- A light stand holds a pressed panel of about 8 kg while a laser cuts it. This part ties two of its legs together across the short side.
- The legs are 40 x 40 mm square steel tubes with 2 mm walls, 505 mm apart between centres.
- Two ties are needed on each short side, with their middles 20 mm and 620 mm above the stand's feet.
- Cutting puts no force on the panel. The stand is loose and tips at a sideways push of about 70 N, which puts less than 10 N m on each end of a tie.
- Sparks and dross fall on it.
- Yearly need: 120.

Between the legs' facing sides there are 505 − 40 = 465 mm, and that is the rail's length. It is sawn square from 30 x 30 x 2 mm tube in S235 and welded in.

The load hardly matters: 10 N m on a section modulus of about 1.8 cm³ is under 6 MPa. What counts is the joint. The leg's corners are rounded by about 4 mm, so its face is flat for 32 mm. A rail 30 mm wide meets only flat metal, and the weld has no gap to fill. The 2 mm wall matches the leg's, so both sides of the weld heat alike and neither burns through first.

The leg's faces close both ends, so the rail needs no caps.

The model, in build123d:

```python
"""Short rail. Its length runs along z, with the origin at its middle; in the stand it lies level."""

from build123d import *

EDGE_BREAK = 0.25  # on cut edges that a hand can meet, where the piece is too large to tumble
STAND_SPAN = (775, 505)
STAND_TUBE, STAND_RAIL = (40, 40, 2), (30, 30, 2)


def break_edges(cut):
    """Chamfers the level ones among these edges: round a plate's two faces or a tube's ends."""
    chamfer(cut.filter_by(Plane.XY), EDGE_BREAK)


STAND_RAIL_LENGTHS = [span - STAND_TUBE[0] for span in STAND_SPAN]
section = STAND_RAIL
length = STAND_RAIL_LENGTHS[1]
dressed = False

width, height, wall = section
with BuildPart() as tube:
    with BuildSketch():
        RectangleRounded(width, height, 2 * wall)
        RectangleRounded(width - 2 * wall, height - 2 * wall, wall, mode=Mode.SUBTRACT)
    extrude(amount=length / 2, both=True)
    if dressed:
        break_edges(tube.edges())

result = tube.part
```
